The top of our transformer cabinet is a lid sunk inside a raised rim, and it carries the two fans. It comes off with them when the transformer is hoisted out.

From the middle of the opening, which is 800 mm wide and 600 deep:
- Ledges 25 wide run along the left and right sides only. Each has two M5 threads, 386 out and 120 to front and rear.
- The fans hang underneath, 220 to each side and 120 to the rear. Each is 120 square with a 40 mm hub, weighs about 0.5 kg, blows 160 m³/h upward and has four M4 screws on a 105 square.
- An M4 screw holds a cable saddle on the centreline, 172.5 to the rear.

People can reach the top, so no finger may get to the blades. Warm air leaves here, and the room may be at 40 °C. We need 300 a year.

With ledges at the sides only, the front and rear edges span 750 mm unsupported. Each therefore turns down 20 mm as a stiffener. These flanges are 744 mm long, so they drop between the ledges with 3 mm to spare at each end.

The lid measures 794 x 598 mm, which leaves 3 mm at each side and 1 mm at front and rear. It is 1.5 mm DC01, laser cut, bent and powder coated. Its four 6.6 mm holes give the M5 screws play.

The fan grilles are cut straight into the sheet. Each has five rings of slots 5.5 mm wide, too narrow for a fingertip, crossed by four 5 mm spokes. The solid centre is 43 mm across and lies over the fan's hub, where no air passes anyway. That leaves about 62 cm² open, so the air goes out at 160 / 3,600 / 0.0062 = 7 m/s.

The fans' screws and the cable saddle's pass through 4.5 mm holes.

The model, in CadQuery:

```python
"""Top panel."""

import cadquery as cq

SKIN = 1.5
CLEAR = {3: 3.2, 4: 4.5, 5: 5.5, 6: 6.6, 8: 9, 10: 11, 12: 13.5}  # clearance holes
WIDTH = 900
DEPTH = 700
RIM = 50
FLANGE = 20
LEDGE = 25
TOP_SCREW_X, TOP_SCREW_Y = 386, 120
FAN_X, FAN_Y, FAN_HOLES = 220, 120, 105
FAN = 120
GRILLE_R, GRILLE_SLOT, GRILLE_PITCH = 57, 5.5, 7.5
CLIP_Y = FAN_Y + FAN_HOLES / 2


def channel(t, length, width, height):
    """Sheet of thickness t along x, its back under the XY plane and its sides bent down."""
    outside = (
        cq.Workplane("XY")
        .rect(length, width)
        .extrude(-height)
        .edges("|X and >Z")
        .fillet(2 * t)
    )
    inside = (
        cq.Workplane("XY", origin=(0, 0, -t))
        .rect(length, width - 2 * t)
        .extrude(t - height)
        .edges("|X and >Z")
        .fillet(t)
    )
    return outside.cut(inside)


def fan_openings():
    grille = cq.Sketch()  # rings too narrow for a fingertip, between four spokes
    for k in range(5):
        grille = grille.circle(GRILLE_R - k * GRILLE_PITCH)
        grille = grille.circle(GRILLE_R - k * GRILLE_PITCH - GRILLE_SLOT, mode="s")
    for angle in (45, -45):
        grille = grille.rect(FAN, 5, angle=angle, mode="s")
    return grille.rarray(FAN_HOLES, FAN_HOLES, 2, 2).circle(CLEAR[4] / 2).reset()


width, depth = WIDTH - 2 * RIM - 6, DEPTH - 2 * RIM - 2
grille = fan_openings()

fans = (
    cq.Workplane("XY")
    .placeSketch(
        grille.moved(cq.Location(cq.Vector(-FAN_X, FAN_Y, 0))),
        grille.moved(cq.Location(cq.Vector(FAN_X, FAN_Y, 0))),
    )
    .extrude(-SKIN)
)
clip = cq.Workplane("XY").center(0, CLIP_Y).circle(CLEAR[4] / 2).extrude(-SKIN)
screws = (
    cq.Workplane("XY")
    .rarray(2 * TOP_SCREW_X, 2 * TOP_SCREW_Y, 2, 2)
    .circle(CLEAR[6] / 2)
    .extrude(-SKIN)
)

panel = (
    cq.Workplane("XY")
    .rect(width, depth - 4 * SKIN)
    .extrude(-SKIN)
    .union(channel(SKIN, width - 2 * LEDGE, depth, FLANGE))
    .cut(fans)
    .cut(clip)
    .cut(screws)
)

result = panel
```
